On one side of the robot's turret a cast cover closes the room where the cables turn into the shoulder. The joint between them has to hold air at up to 60 kPa and keep thinner out.

Both faces are flat and pear-shaped: a 60 mm radius about the datum and a 38 mm radius about a point 132 mm along x, joined by tangents. The rim is 12 mm wide. Seven M5 screws stand at (-35, ±42), (48, ±47), (116, ±36) and (165, 0), and both castings have a round ear of 7.5 mm radius at each. The closed joint measures 0.8 mm. Design the seal for it, 400 a year. Cables pass close inside the rim, so it must not hang into the room.

The screws stand close to the outer edge of a narrow rim. If the seal followed the plain pear, only 2.2 mm of rubber would be left outside the hole at the narrow end, and it would tear there when the cover is lifted. So its outline takes in the ears, which leaves 4.7 mm outside every 5.5 mm hole.

Inside, the edge follows the rim's 12 mm line exactly. At least 3.5 mm of rubber stays between hole and room, and nothing hangs in toward the cables.

The sheet is FKM, as thinner reaches the joint, and 1 mm thick, so that it is squeezed by a fifth at 0.8 mm. Ketones swell FKM, so the thinner in use must be tried on it. A curved outline with ears costs a steel-rule die hardly more than a plain one, and each stroke cuts a whole gasket.

CAD program (CadQuery, mm):

```python
"""Pear gasket."""

import math
import cadquery as cq


def paired(*points):
    return [(u, s * v) for u, v in points for s in ((1, -1) if v else (1,))]


GASKET_SHEET = 1  # free
CLEAR = {2: 2.4, 3: 3.4, 4: 4.5, 5: 5.5, 6: 6.6, 8: 9, 10: 11, 16: 18}
CHEEK_RIM = 12
PEAR, PEAR_EAR = [(0, 0, 60), (132, 0, 38)], 7.5
PEAR_SCREWS = paired((-35, 42), (48, 47), (116, 36)) + [(165, 0)]  # M5


def outline(circles, inset=0):
    """The closed outline round two circles on the x axis, drawn in by inset."""
    (xa, _, ra), (xb, _, rb) = circles
    angle = math.acos((ra - rb) / (xb - xa))
    ra, rb = ra - inset, rb - inset
    c, s = math.cos(angle), math.sin(angle)
    return (
        cq.Workplane("XY")
        .moveTo(xa + ra * c, ra * s)
        .lineTo(xb + rb * c, rb * s)
        .threePointArc((xb + rb, 0), (xb + rb * c, -rb * s))
        .lineTo(xa + ra * c, -ra * s)
        .threePointArc((xa - ra, 0), (xa + ra * c, ra * s))
        .close()
    )


# an ear round each screw
ears = cq.Workplane("XY").pushPoints(PEAR_SCREWS).circle(PEAR_EAR).extrude(GASKET_SHEET)

sheet = (
    outline(PEAR)
    .extrude(GASKET_SHEET)
    .union(ears)
    .cut(outline(PEAR, CHEEK_RIM).extrude(GASKET_SHEET))
    .faces(">Z")
    .workplane(origin=(0, 0, 0))
    .pushPoints(PEAR_SCREWS)
    .hole(CLEAR[5])
)

result = sheet
```
